When a robot's elbow overruns, a lug on the lower arm must hit a one-shot crash element. This part carries both elements, one for each direction.

- It sits on a machined aluminium face square to the elbow axis. M12 threads can be put there.
- The lug is 36 mm in diameter and circles the axis at radius 140, from 5 mm above the face upward.
- Free swing: 255° and about one degree more at each end.
- Elements: 24 mm diameter, 40 mm long, M8 stud 10 mm long; they crush by 28 mm at 26 kN. They should meet the lug squarely at half stroke, 18 mm above the face.
- Inside radius 119 lies a reducer's flange. The lower arm sweeps past 40 mm above the face.
- Elements are changed after a hit. 60 blocks a year.

Both elements lie on the lug's circle, so the block is an arc of mean radius 144 mm and 40 mm wide. Its inner edge clears the reducer's flange by 5 mm. At 30 mm high it puts steel all round the elements' seats and stays 10 mm below the sweeping arm.

The ends are not radial. At half stroke 26 mm of an element is left, and the lug's radius adds 18 mm. Each end therefore lies about 45 mm behind the lug's centre at that moment and faces it squarely. An M8 thread in each end takes the stud, so an element unscrews after a hit.

Four M12 screws of class 12.9 clamp the block. S235 bears about 490 MPa under their heads, so they are tightened to 45 kN each. At a friction of 0.12 that holds 22 kN, below the 26 kN, and the hit also passes 44 mm beside the middle of the screws and turns the block. It therefore slips in its 13.5 mm holes until the screws bear. If the outer two, 82 mm apart, take the whole hit without friction, each has 13 kN from the push and 14 kN from the turning, together 25 kN at most. That is 300 MPa in a section of 84 mm², where class 12.9 stands about 540 MPa beside the clamping, and 170 MPa on the first 12 mm of the aluminium thread, which bears about 250 MPa. So the block stays on, but after a hit the threads are checked and it is set back with new screws. Their heads are sunk 13 mm, out of the arm's way.

The block is flame cut from 30 mm S235 plate, drilled and tapped under a jig, and counterbored on the mill.

CAD program (CadQuery, mm):

```python
"""Buffer block."""

import math
import cadquery as cq

SIDES = (-1, 1)  # the block's two ends
PITCH = {3: 0.5, 4: 0.7, 5: 0.8, 6: 1, 8: 1.25, 10: 1.5, 12: 1.75, 16: 2, 20: 2.5}
TAP_DRILL = {3: 2.5, 4: 3.3, 5: 4.2, 6: 5, 8: 6.8, 10: 8.5, 12: 10.2, 16: 14, 20: 17.5}
CLEAR = {3: 3.4, 4: 4.5, 5: 5.5, 6: 6.6, 8: 9, 10: 11, 12: 13.5, 16: 17.5, 20: 22}
COUNTERBORE = {5: 10, 6: 11, 8: 15, 12: 20, 16: 26, 20: 34}
U_LUG_R = 140
BUFFER_R = 144
BUFFER_W = 40
BUFFER_T = 30
BUFFER_SINK = 13
BUFFER_PITCH = 11
CRASH_ANGLE, CRASH_BACK, CRASH_Z, CRASH_STUD = 46, 45, 18, 10  # the lug stands at this angle from the block's middle at half the stroke


def tapped(seat, d, depth):
    """A blind thread, drilled two pitches deeper."""
    thread = seat.circle(d / 2).extrude(-depth)
    pilot = seat.circle(TAP_DRILL[d] / 2).extrude(-(depth + 2 * PITCH[d]))
    return thread.union(pilot)


# An arc about the elbow axis that ends at the seats of the crash elements.
angle = math.radians(CRASH_ANGLE)
apex = CRASH_BACK / math.sin(angle)
far_x = apex + 2 * BUFFER_R * math.cos(angle)
far_y = 2 * BUFFER_R * math.sin(angle)
wedge = (
    cq.Workplane("XY")
    .polyline([(apex, 0), (far_x, -far_y), (far_x, far_y)])
    .close()
    .extrude(BUFFER_T)
)
buffer = (
    cq.Workplane("XY")
    .circle(BUFFER_R + BUFFER_W / 2)
    .circle(BUFFER_R - BUFFER_W / 2)
    .extrude(BUFFER_T)
    .intersect(wedge)
)

buffer = (
    buffer.faces(">Z")
    .workplane(origin=(0, 0, BUFFER_T))
    .polarArray(BUFFER_R, -1.5 * BUFFER_PITCH, 3 * BUFFER_PITCH, 4)
    .cboreHole(CLEAR[12], COUNTERBORE[12], BUFFER_SINK)
)

for s in SIDES:
    seat = cq.Workplane(
        cq.Plane(origin=(U_LUG_R, -s * CRASH_BACK, CRASH_Z), xDir=(0, 0, 1), normal=(0, s, 0))
    )
    buffer = buffer.cut(
        tapped(seat, 8, CRASH_STUD + 2).rotate((0, 0, 0), (0, 0, 1), s * CRASH_ANGLE)
    )

result = buffer
```
